This disc carries 21 forks, each with a tool hanging through or past the disc. Datum is its upper face, on which forks and hub sit.

The tools' axes lie on a 275 mm radius, evenly spaced. The holders' flanges are 63.55 mm across, and the disc has to let them enter from outside. On each tool's radial line a fork needs M6 threads 47 and 77 mm inside the tool's axis, and two 6 mm holes, 5 mm deep or more, 40 mm inside and 11 mm to each side.

The hub has a 99.95 mm spigot 10 mm long, six M8 threads on a 132 mm circle and an 8 mm dowel on that circle, 30° from a thread. One tool's axis must lie on the dowel's radial line, or the pockets stop beside the spindle. Screw heads may not hang more than 2 mm below the disc. A hood leaves 316 mm of radius.

Ten 6.8 kg tools may hang on one side; sag at the pocket: 0.2 mm. An indexing drive above must be kept from splash. 500 a year.

Sag decides the material. For 12 mm of steel I estimate 0.1 mm with ten heavy tools on one side, still to be tested. Aluminium has a third of the stiffness and would miss the 0.2 mm.

The outline is cut by laser from thicker S235 plate and stress relieved, then both sides are faced. The seats of hub and forks are faced in one cut, so all 21 pockets stand at one height.

Each tool gets a notch 70 mm wide, rounded about the tool's axis. The spokes between notches are 12 mm at their narrowest. The outside radius is 313 mm, 3 mm clear of the hood. I cut no windows in the middle: a closed disc shields the drive above from splash.

The hub's screws sit in counterbores 6 mm deep, so their 8 mm heads hang 2 mm below. Zinc plating protects the steel.

CAD program (FreeCAD, mm):

```python
"""Tool disc. Its upper face, at z = 14, is the seat of the hub and of every fork, and is faced in one cut."""

import FreeCAD as App
import Part
from FreeCAD import Vector
from math import asin, cos, degrees, radians, sin


def polar(radius, angle, centre=Vector(0, 0, 0)):
    return centre + Vector(radius * cos(radians(angle)), radius * sin(radians(angle)), 0)


def along(origin, angle, u, v):
    """The point u along a direction and v to its left."""
    return polar(v, angle + 90, polar(u, angle, origin))


def circle_of(radius, count, start=0, centre=Vector(0, 0, 0)):
    return [polar(radius, start + k * 360 / count, centre) for k in range(count)]


POCKETS, POCKET_R, SPINDLE_ANGLE = 21, 275, 270
POCKET_PITCH = 360 / POCKETS
DISC_Z, DISC, DISC_R, DISC_SLOT = 2, 12, 313, 70
FORK_Z = DISC_Z + DISC
FORK_SCREWS, FORK_PEGS, PEG_D = [(-77, 0), (-47, 0)], [(-40, -11), (-40, 11)], 6  # from the tool's axis
HUB_D = 100
HUB_PCD = 132


def holes(shape, places, d, low, high):
    return shape.cut([Part.makeCylinder(d / 2, high - low, place + Vector(0, 0, low)) for place in places])


AXIS = [Vector(0, 0, 0)]
HUB_BOLTS, HUB_DOWEL = circle_of(HUB_PCD / 2, 6), polar(HUB_PCD / 2, 30)
POCKET_ANGLES = [SPINDLE_ANGLE + k * POCKET_PITCH for k in range(POCKETS)]
DISC_SCREW_SEAT = (15, 6)  # the counterbores' diameter and depth


def on_pockets(places):
    return [along(Vector(0, 0, 0), angle, POCKET_R + u, v) for angle in POCKET_ANGLES for u, v in places]


def disc_star():
    """21 spokes; a fork lies over each gap, and the closed middle keeps splash off the Geneva drive."""
    origin = Vector(0, 0, 0)
    half = DISC_SLOT / 2
    corner_r = 6
    # the centre of a corner's rounding, seen from the disc's axis
    centre_r = DISC_R - corner_r
    centre_angle = degrees(asin((half + corner_r) / centre_r))
    side_end = centre_r * cos(radians(centre_angle))

    edges = []
    for angle in POCKET_ANGLES:
        right_rim = polar(DISC_R, angle - centre_angle)
        right_mid = polar(corner_r, angle + (90 - centre_angle) / 2, polar(centre_r, angle - centre_angle))
        right_out = along(origin, angle, side_end, -half)
        right_in = along(origin, angle, POCKET_R, -half)
        bottom = polar(POCKET_R - half, angle)
        left_in = along(origin, angle, POCKET_R, half)
        left_out = along(origin, angle, side_end, half)
        left_mid = polar(corner_r, angle - (90 - centre_angle) / 2, polar(centre_r, angle + centre_angle))
        left_rim = polar(DISC_R, angle + centre_angle)
        spoke_mid = polar(DISC_R, angle + POCKET_PITCH / 2)
        next_rim = polar(DISC_R, angle + POCKET_PITCH - centre_angle)
        edges += [
            Part.Arc(right_rim, right_mid, right_out).toShape(),
            Part.LineSegment(right_out, right_in).toShape(),
            Part.Arc(right_in, bottom, left_in).toShape(),
            Part.LineSegment(left_in, left_out).toShape(),
            Part.Arc(left_out, left_mid, left_rim).toShape(),
            Part.Arc(left_rim, spoke_mid, next_rim).toShape(),
        ]
    return Part.Face(Part.Wire(edges))


plate = disc_star().translated(Vector(0, 0, DISC_Z)).extrude(Vector(0, 0, DISC))
plate = holes(plate, AXIS, HUB_D, DISC_Z, FORK_Z)
plate = holes(plate, HUB_BOLTS, 9, DISC_Z, FORK_Z)
plate = holes(plate, HUB_BOLTS, DISC_SCREW_SEAT[0], DISC_Z, DISC_Z + DISC_SCREW_SEAT[1])
plate = holes(plate, [HUB_DOWEL], 8, DISC_Z, FORK_Z)
plate = holes(plate, on_pockets(FORK_SCREWS), 6, DISC_Z, FORK_Z)
plate = holes(plate, on_pockets(FORK_PEGS), PEG_D, DISC_Z, FORK_Z)

result = plate
Part.show(result)
```
